This is the roll control on the starboard wing of a 2 m camera plane. Datum: the inboard end of its bay, on the hinge line, which lies 3.9 mm above the wing's flat underside.

The bay is 460.4 mm long; its ends lie fore and aft, 2.4° off square to the hinge line. The wing is 9.3 thick at the hinge line and 3.1 at the trailing edge, 29 mm behind it. The panel's edge stands 0.4 ahead of the line.

Four pinned hinges sit at 29.6, 159.6, 289.6 and 419.6. Their leaves are 15 wide, 0.8 thick and reach 8 mm aft; the knuckles are 2.4 across. A control horn at 128.6 has a foot 16 × 10 × 1.5, which starts 3.5 behind the line on the underside.

Travel is 23° each way, with about 0.06 N m at 25 m/s, all of it from the one horn. It must not bow. Make 3,000 a year.

A solid foam wedge continues the wing's section, from 9.3 mm down to the 3.1 mm edge. It is moulded in bead foam like the panel, and 458.4 mm long, which leaves 1 mm at each end of the bay; the ends follow the 2.4°.

The nose decides whether it can move. It is flat for 1 mm above and below the hinge line, 0.4 mm behind it, and falls back from there, at 25° below and 28° above. At 23°, with the 0.05 mm glass skin on, the edge of the flat still stays about 0.3 mm clear of the panel, and the lower corner about 0.4 mm.

Foam this slender would bow between hinges. A groove in the underside, 441 mm long, 3.2 wide and 1 deep, takes a flush 3 × 1 mm carbon strip.

The strip stops the bow, but not the twist. Foam with a shear modulus of about 4 MPa and the strip together give some 0.011 N m² in torsion, and 331 mm of aileron lie outboard of the horn. The 0.06 N m, spread evenly at 0.131 N m per metre, would twist that end by 0.131 × 0.331² / (2 × 0.011) = 0.65 rad, or 37°. The air load eases as the foam gives way, but the end would still reach only about 7° of its 23° at 25 m/s. So the aileron has a skin right round it of 50 g/m² glass cloth, laid at 45° and bonded with epoxy to the sanded foam once the strip is in, with the hinge slots and the horn's seat left open. Such a skin weighs about 3 g with its epoxy. It is about 0.05 mm thick, with a shear modulus of about 8,000 MPa, and runs 67 mm round a section of 170 mm². It gives 4 × 170² × 0.05 × 8,000 / 67 = 690,000 N mm², or 0.69 N m², and a twist of 0.131 × 0.331² / (2 × 0.69) = 0.010 rad, or 0.6°. With what the openings at the hinges cost, that holds the twist to about 1°. The port aileron's designer is asked for the same skin, so that both wings answer alike.

Each hinge has a thin slot for its leaf and a wider one for its knuckle, formed by a slide in the mould. The horn's foot is let 2.4 mm into the underside, so that glue holds it on its face and its edges.

CAD program (CadQuery, mm):

```python
"""Starboard aileron. x runs to port along the hinge line, y aft, z up.

The origin lies on the hinge line, 21.4 mm inboard of the bay's inboard end, so the aileron lies at negative x.
The foam is drawn bare; a 0.05 mm skin of glass cloth is laid round it.
"""

import math
import cadquery as cq

GLUE = 0.1  # bond line
DRAFT = 1  # degrees, on the walls of the horn's seat
CHORD = 158
EDGE_T = 3.1  # all trailing edges, the least that foam fills
SWEEP = 2.4
AILERON_X, AILERON_L, AILERON_CHORD, AILERON_T = 17, 458, 29, 9.3
AILERON_Y, AILERON_Z = CHORD - AILERON_CHORD, 3.9  # hinge line
AILERON_HINGES = [AILERON_X + 34 + 130 * k for k in range(4)]
AILERON_HORN_X = 150
HINGE_GAP = 0.4
BEVEL = 25
LEAF_W = 15
LEAF_L = 8
LEAF_T = 0.8
KNUCKLE_D = 2.4
HORN_FOOT_W = 16
HORN_FOOT = (3.5, 13.5, 1.5, 3)
STRIP_W, STRIP_T, STRIP_Y = 3, 1, 17  # carbon stiffeners


def hinge_slot(way):
    """Slot for a leaf, and room for the knuckle, on the side way of the hinge line."""
    leaf = cq.Workplane(origin=(0, way * (LEAF_L / 2 - 0.5), 0)).box(LEAF_W + 1.5, LEAF_L + 2.4, LEAF_T + GLUE)
    knuckle = cq.Workplane().box(LEAF_W + 1.5, KNUCKLE_D + 1.6, KNUCKLE_D + 0.8)
    return leaf.union(knuckle)


def horn_seat():
    _, y1, z0, _ = HORN_FOOT
    width, length, depth = HORN_FOOT_W + 2 * GLUE, y1 + GLUE + 2, 6
    growth = 2 * depth * math.tan(math.radians(DRAFT))
    return (
        cq.Workplane(origin=(0, length / 2 - 2, z0))
        .rect(width, length)
        .workplane(offset=depth)
        .rect(width + growth, length + growth)
        .loft()
    )


def surface_section(chord, above, below, edge_top, edge_bottom):
    """Section of a control surface behind its hinge line, with the nose bevelled for its throw."""
    bevel = math.tan(math.radians(BEVEL))
    top_y, bottom_y = HINGE_GAP + (above - 1) * bevel, HINGE_GAP + (below - 1) * bevel
    top = above + (edge_top - above) * top_y / chord
    bottom = -below + (edge_bottom + below) * bottom_y / chord
    return (
        cq.Workplane("YZ")
        .polyline([(HINGE_GAP, -1), (bottom_y, bottom), (chord, edge_bottom), (chord, edge_top), (top_y, top), (HINGE_GAP, 1)])
        .close()
    )


SHEAR = math.tan(math.radians(SWEEP))
AILERON_SKEW = AILERON_Y * SHEAR  # where the hinge line crosses the panel's root


def make_port_aileron():
    top = AILERON_T - AILERON_Z
    aileron = surface_section(AILERON_CHORD, top, AILERON_Z, EDGE_T - AILERON_Z, -AILERON_Z).extrude(AILERON_L + 50)

    x0, x1 = AILERON_X + AILERON_SKEW, AILERON_X + AILERON_SKEW + AILERON_L + 0.4
    outline = (
        cq.Workplane()
        .polyline([(x0, 0), (x1, 0), (x1 + 40 * SHEAR, 40), (x0 + 40 * SHEAR, 40)])
        .close()
        .extrude(10, both=True)
    )
    aileron = aileron.intersect(outline)  # ends lie fore and aft

    for x in AILERON_HINGES:
        aileron = aileron.cut(hinge_slot(1).translate((x, 0, 0)))
    aileron = aileron.cut(horn_seat().rotate((0, 0, 0), (0, 1, 0), 180).translate((AILERON_HORN_X, 0, 0)))

    strip = (
        cq.Workplane(origin=(AILERON_X + AILERON_SKEW + AILERON_L / 2, STRIP_Y, STRIP_T - AILERON_Z))
        .rect(AILERON_L - 17, STRIP_W + 2 * GLUE)
        .extrude(-3)
    )
    return aileron.cut(strip)


aileron = make_port_aileron().mirror("YZ")

result = aileron
```
